The front of a mains-powered graphics enclosure needs a cover that hides the wall behind it and lets air through. Datum: centre of that wall's outer face; x across, y up, z outwards, in mm.

The case behind is 198 x 234 with 11.2 corner radii, and its coated edges reach z 1.6. Rivet heads, 5 across, stand up to z 2.6 at (±59.5, -111.7), (94.2, -46), (94.2, 77) and (44, 112). The wall has four 3.4 holes at x ±50, y ±72 for 2.5 x 10 tapping screws driven from inside; the wall is 1 thick. Its air holes fill a field 125 wide and 117 high about the centre.

No opening may admit a 12 mm finger. The cover carries no load beyond handling, but it must not spread a flame. It may stand out to z 30. Indoors, 20,000 a year.

I mould it in one piece, as a shallow tray in flame-retardant ABS. At this volume a two-plate tool pays, and screws from inside leave the front clean.

The wall is an even 2 mm with 1.5 degrees of draft, and the outer front edge is rounded to 4 mm. The tray is 11.3 mm deep. Its rim stays 0.3 mm off the case's edges, and the hollow clears the rivet heads.

Four bosses reach 1.9 mm past the rim, so they bear on the wall and set that gap. They are about 5 mm across and cored for the screws, which go 9 mm into an 11.2 mm boss. The core leaves a ring 1.8 mm thick at their roots, where a solid boss would leave a deep sink mark on the front. That is still 90% of the wall's thickness, against the usual 60% or so, so a faint mark may show, and the front needs a textured finish to hide it.

Thirty slots of 4 x 56 mm cover the wall's field of air holes. They run straight through the face, so the tool needs no slides.

The model, in FreeCAD:

```python
"""Fascia. Origin: the middle of its rim; it faces +z."""

import math

import FreeCAD as App
import Part
from FreeCAD import Vector

WIDTH, HEIGHT = 198, 234
SKIN = 1.2
CORNER = 10 + SKIN  # the radius of the case's corners
PLAY, FIT = 0.2, 0.7  # PLAY: tolerance for finding edges by their height; FIT: gap from the rim to a bare sheet, SKIN thick, that lies flat on the wall
FASCIA_D, FASCIA_WALL, FASCIA_ROUND, DRAFT = 12 - FIT, 2, 4, 1.5
BOSSES, BOSS_D, PILOT = [(x, z) for x in (-50, 50) for z in (45, HEIGHT - 45)], 5.4, 1.95
GRILLE_W, GRILLE_L, GRILLE_PITCH, GRILLE = 4, 56, (9, 64), (15, 2)

floor, reach = FASCIA_D - FASCIA_WALL, SKIN + FIT
bosses = [Vector(x, z - HEIGHT / 2, -reach) for x, z in BOSSES]


def outline(width, height, radius, z):
    """A rectangle with round corners, centred on the z axis."""
    x, y = width / 2 - radius, height / 2 - radius
    corners = [(x, y, 0), (-x, y, 90), (-x, -y, 180), (x, -y, 270)]
    arcs = [
        Part.makeCircle(radius, Vector(cx, cy, z), Vector(0, 0, 1), start, start + 90)
        for cx, cy, start in corners
    ]
    sides = [
        Part.makeLine(Vector(x, y + radius, z), Vector(-x, y + radius, z)),
        Part.makeLine(Vector(-x - radius, y, z), Vector(-x - radius, -y, z)),
        Part.makeLine(Vector(-x, -y - radius, z), Vector(x, -y - radius, z)),
        Part.makeLine(Vector(x + radius, -y, z), Vector(x + radius, y, z)),
    ]
    return Part.Wire([edge for pair in zip(arcs, sides) for edge in pair])


def tray(width, height, corner, depth, rounding):
    """A block with drafted sides and a rounded top."""
    inset = depth * math.tan(math.radians(DRAFT))
    block = Part.makeLoft(
        [
            outline(width, height, corner, 0),
            outline(width - 2 * inset, height - 2 * inset, corner - inset, depth),
        ],
        True,
        True,
    )
    top = max(block.Faces, key=lambda f: f.CenterOfMass.z)
    return block.makeFillet(rounding, top.Edges)


hollow = tray(
    WIDTH - 2 * FASCIA_WALL,
    HEIGHT - 2 * FASCIA_WALL,
    CORNER - FASCIA_WALL,
    floor,
    FASCIA_ROUND - FASCIA_WALL,
)

boss = Part.makeCone(BOSS_D / 2 - 0.2, BOSS_D / 2, floor + reach)
pilot = Part.makeCone(PILOT / 2 + 0.05, PILOT / 2 - 0.07, floor + reach)

fascia = (
    tray(WIDTH, HEIGHT, CORNER, FASCIA_D, FASCIA_ROUND)
    .cut(hollow)
    .fuse([boss.translated(p) for p in bosses])
    .removeSplitter()
    .cut([pilot.translated(p) for p in bosses])
)

# the roots of the bosses and the ends of their pilot holes
ends = [
    e
    for e in fascia.Edges
    if isinstance(e.Curve, Part.Circle)
    and abs(e.CenterOfMass.z - floor) < PLAY
    and e.Curve.Radius < BOSS_D
]
fascia = fascia.makeFillet(FASCIA_WALL / 4, ends)

r, s = GRILLE_W / 2, (GRILLE_L - GRILLE_W) / 2
slot = Part.Face(
    Part.Wire(
        [
            Part.makeLine(Vector(r, -s, floor), Vector(r, s, floor)),
            Part.Arc(Vector(r, s, floor), Vector(0, s + r, floor), Vector(-r, s, floor)).toShape(),
            Part.makeLine(Vector(-r, s, floor), Vector(-r, -s, floor)),
            Part.Arc(Vector(-r, -s, floor), Vector(0, -s - r, floor), Vector(r, -s, floor)).toShape(),
        ]
    )
).extrude(Vector(0, 0, FASCIA_WALL))

grille = [
    slot.translated(
        Vector(
            (i - (GRILLE[0] - 1) / 2) * GRILLE_PITCH[0],
            (j - (GRILLE[1] - 1) / 2) * GRILLE_PITCH[1],
            0,
        )
    )
    for i in range(GRILLE[0])
    for j in range(GRILLE[1])
]

result = fascia.cut(grille)
Part.show(result)
```
